Job: join the thigh tube of a leg prosthesis to the coupling on top of the knee.

Take the tube's axis as z. The tube is 30 mm outside and its end rests at z 17; it must be gripped so that a technician can turn it and lock it again. Below sits a standard pyramid: a square head 16 mm across with flanks at 14°, on a dome of 20 mm radius. Its axis leans 10° to the tube's and meets it at z 0, and its base lies 9 mm below that point. Four M8 set screws, tightened to 15 N m, hold and align it; it must tilt 7° each way.

At the proof load the joint carries 2,240 N along the leg and about 220 N m of bending. It sees sweat and rain. Keep it slim, because it sits under trousers. 300 a year.

The screws decide the material. At 15 N m each presses with about 9.4 kN, and opposed pairs push the walls apart. In a body 35 mm across the edges of their holes reach an estimated 850 MPa, so aluminium is out and titanium grade 5 stands near its yield. The bending comes on top. A round dome resists it only by friction, so it falls to the screws, whose axes pass 24 mm from the dome's centre. Without friction one screw of a pair gains 220 / (2 × 0.024) = 4,600 N and presses with 14 kN, which takes the edges of its hole past yield at the proof load. Whether the receiver bears this has to be proved by test, with dry threads and the full 220 N m on the joint. If the screws are loose afterwards, the body must be made wider than 35 mm.

The clamp is milled from block, with the receiver cut at its 10° angle. A cone sits on the dome, and a 24 mm square cavity leaves the head room for 7° of tilt.

The upper end is bored 30.05 mm, from a shoulder at z 17 up to z 44, so the tube is held over 27 mm. A lug stands only on the top 14 mm and carries an M5 pinch screw. A 100 mm saw with its centre at x 49.8 and z 56.6 cuts the 1.5 mm slit, which runs out in the wall and leaves the receiver closed. The program draws the same slit with a 50 mm disc, but a saw of that size would have its centre 7 mm from the lug's face, and its arbor flange would hit the lug.

The part in CadQuery (millimetres):

```python
"""Lower clamp."""

import math
import cadquery as cq

DOME_R = 20
DOME_DROP = 10
PYRAMID_W = 16
PYRAMID_WAIST = 16
PYRAMID_SLOPE = 14
GRIP_Z = 12.8
GRIP_R = PYRAMID_W / 2 - (PYRAMID_WAIST - GRIP_Z) * math.tan(math.radians(PYRAMID_SLOPE))
RECEIVER_D, MOUTH_Z, CAVITY_W, CAVITY_R, CAVITY_TOP = 35, 2.6, 24, 7, 21.5
SEAT_APEX = DOME_R * math.sqrt(2) - DOME_DROP
CLAMP_ANGLE = 10
KINK_Z = 9
TUBE_STOP, CLAMP_END, BAND_Z, CLAMP_BORE, SLIT_W, SLIT_SAW_D = 17, 44, 30, 30.05, 1.5, 50
SLIT_CENTRE = (33, 38)
CLAMP_START = -10
PINCH_X, PINCH_HALF, PINCH_SEAT = 21, 8.5, 7.5
PINCH_D, PINCH_REACH = 5, 13
LUG_END, LUG_R, LUG_ROOT_R = 26, 2, 3.5


def band():
    """The clamp band with its pinch lug, blended into the round by tangent flanks."""
    r = RECEIVER_D / 2
    root_y = PINCH_HALF + LUG_ROOT_R
    angle = math.atan2(root_y, PINCH_X) + math.acos((r + LUG_ROOT_R) / math.hypot(PINCH_X, root_y))
    c, s = math.cos(angle), math.sin(angle)
    round_x, round_y = r * c, r * s
    flank_x, flank_y = PINCH_X - LUG_ROOT_R * c, root_y - LUG_ROOT_R * s
    return (
        cq.Workplane("XY", origin=(0, 0, BAND_Z))
        .moveTo(round_x, -round_y)
        .lineTo(flank_x, -flank_y)
        .tangentArcPoint((PINCH_X, -PINCH_HALF), relative=False)
        .lineTo(LUG_END - LUG_R, -PINCH_HALF)
        .tangentArcPoint((LUG_END, LUG_R - PINCH_HALF), relative=False)
        .lineTo(LUG_END, PINCH_HALF - LUG_R)
        .tangentArcPoint((LUG_END - LUG_R, PINCH_HALF), relative=False)
        .lineTo(PINCH_X, PINCH_HALF)
        .tangentArcPoint((flank_x, flank_y), relative=False)
        .lineTo(round_x, round_y)
        .threePointArc((-r, 0), (round_x, -round_y))
        .close()
        .extrude(CLAMP_END - BAND_Z)
    )


def receiver():
    """The mouth, the cone that sits on the dome, and the room for the pyramid."""
    seat = (
        cq.Workplane("XZ")
        .polyline([(0, -20), (40, -20), (40, MOUTH_Z), (SEAT_APEX - MOUTH_Z, MOUTH_Z), (0, SEAT_APEX)])
        .close()
        .revolve(360, (0, 0, 0), (0, 1, 0))
    )
    cavity = cq.Workplane("XY").rect(CAVITY_W, CAVITY_W).extrude(CAVITY_TOP).edges("|Z").fillet(CAVITY_R)
    tool = seat.union(cavity)

    # M8 grip screws, square to the pyramid's faces
    slope = math.radians(PYRAMID_SLOPE)
    grip = cq.Plane(origin=(GRIP_R, 0, GRIP_Z), xDir=(0, 1, 0), normal=(math.cos(slope), 0, -math.sin(slope)))
    hole = cq.Workplane(grip).workplane(offset=1).circle(8 / 2).extrude(13)
    for turn in (0, 90, 180, 270):
        tool = tool.union(hole.rotate((0, 0, 0), (0, 0, 1), turn))
    return tool


def pinch_holes(d, x, z, reach):
    """Head seat, clearance hole and thread of a cap screw across a slit."""
    head = cq.Workplane("XZ", origin=(x, reach, z)).circle((1.5 * d + 1.5) / 2).extrude(reach - PINCH_SEAT)
    clearance = cq.Workplane("XZ", origin=(x, PINCH_SEAT, z)).circle(1.1 * d / 2).extrude(PINCH_SEAT)
    thread = cq.Workplane("XZ", origin=(x, 0, z)).circle(d / 2).extrude(reach)
    return head.union(clearance).union(thread)


bore = (
    cq.Workplane("XZ")
    .polyline([
        (0, CLAMP_START),
        (20 / 2, CLAMP_START),
        (20 / 2, TUBE_STOP),
        (CLAMP_BORE / 2, TUBE_STOP),
        (CLAMP_BORE / 2, CLAMP_END - 0.4),
        (CLAMP_BORE / 2 + 0.4, CLAMP_END),
        (0, CLAMP_END),
    ])
    .close()
    .revolve(360, (0, 0, 0), (0, 1, 0))
)

slit = cq.Workplane("XZ").center(*SLIT_CENTRE).circle(SLIT_SAW_D / 2).extrude(SLIT_W / 2, both=True)

clamp = (
    cq.Workplane("XY", origin=(0, 0, CLAMP_START))
    .circle(RECEIVER_D / 2)
    .extrude(BAND_Z - CLAMP_START)
    .union(band())
    .cut(bore)
    .cut(receiver().translate((0, 0, -KINK_Z)).rotate((0, 0, 0), (0, 1, 0), CLAMP_ANGLE))
    .cut(slit)
    .cut(pinch_holes(PINCH_D, PINCH_X, (BAND_Z + CLAMP_END) / 2, PINCH_REACH))
)

result = clamp
```
